The thumb presses this button by 7 mm, with up to 30 N, to throw the used tip off a hand pipette. Its travel ends on three ribs in the handle, each 1.3 mm wide and starting 3.6 mm from the axis, whose tops are the datum: the bore above them is 9.6 mm across and widens by 0.6° a side, the handle's shoulder round it reaches 14.7 mm, and in front the handle's head stands 5.3 mm from the axis. At rest, a 2.5 mm steel rod reaches up to 22 mm and must stay fixed to the button under a pull of 16 N, while a spring presses a 6 mm washer against the button at 13 mm with 7.5 N, rising to 13 N; it is wiped with 70% ethanol, and we need 50,000 a year.

Acetal slides well in the handle's bore and isn't harmed by ethanol, and the shape suits a simple two-part mould.

The stem's foot stands 7 mm above the ribs at rest, so it is also the end stop. It meets them on about 4.3 mm², and 30 N gives 7 MPa. The stem is 9.4 mm across there and has the bore's own taper, so it keeps 0.2 mm or more of clearance on the diameter all the way down.

A recess 6 mm deep and 6.4 mm wide takes the washer and the spring's end. Above it the rod is pressed into a 2.42 mm bore for 9 mm, with 0.08 mm of press to hold against the 16 N. The bore is blind, with 3.1 mm of plastic over the rod's end.

The cap is 12 mm across for the thumb, with a 1.5 mm rounded edge. It is set 1 mm backward: centred, it would reach 6 mm forward and hit the handle's head, but now it stops at 5 mm. Fully pressed, its underside is at 15.5 mm, clear of the shoulder.

The part in build123d (millimetres):

```python
"""Ejector button.

z runs up from the stem's foot, which at rest stands 7 mm above the ribs' tops, and +x points forward to the handle's head.
EJECT_Z, EJECT_CAP_Z and EJECT_ROD_Z are heights at rest above the handle's lower face, which is 73 mm below the ribs' tops."""

import math
from build123d import *

DRAFT = math.tan(math.radians(0.6))
UP = (Align.CENTER, Align.CENTER, Align.MIN)
ROD_D = 2.5
EJECT_STEM_D, EJECT_CAP_D, EJECT_CAP_H, EJECT_Z, EJECT_CAP_Z = 9.6, 12, 2.6, 80, 95.5
EJECT_ROD_Z = 6
EJECT_ROD_L = 89
EJECT_RECESS = 6
WASHER_D = 6


def drafted(d, z0, z1, x=0):
    """A round of diameter d at z0 that narrows toward z1."""
    return Solid.make_cone(d / 2, d / 2 - DRAFT * abs(z1 - z0), abs(z1 - z0), Plane((x, 0, z0), x_dir=(0, 1, 0), z_dir=(0, 0, z1 - z0)))


cap_z = EJECT_CAP_Z - EJECT_Z
with BuildPart() as button:
    with Locations(((EJECT_STEM_D - EJECT_CAP_D) / 2 + 0.2, 0, cap_z)):
        Cylinder(EJECT_CAP_D / 2, EJECT_CAP_H, align=UP)
    fillet(button.edges().sort_by(Axis.Z)[-1], 1.5)
    add(drafted(EJECT_STEM_D + 0.1, cap_z, 0))
    add(drafted(WASHER_D + 0.4, 0, EJECT_RECESS), mode=Mode.SUBTRACT)
    Cylinder(ROD_D / 2 - 0.04, EJECT_ROD_Z + EJECT_ROD_L - EJECT_Z, align=UP, mode=Mode.SUBTRACT)

result = button.part
```
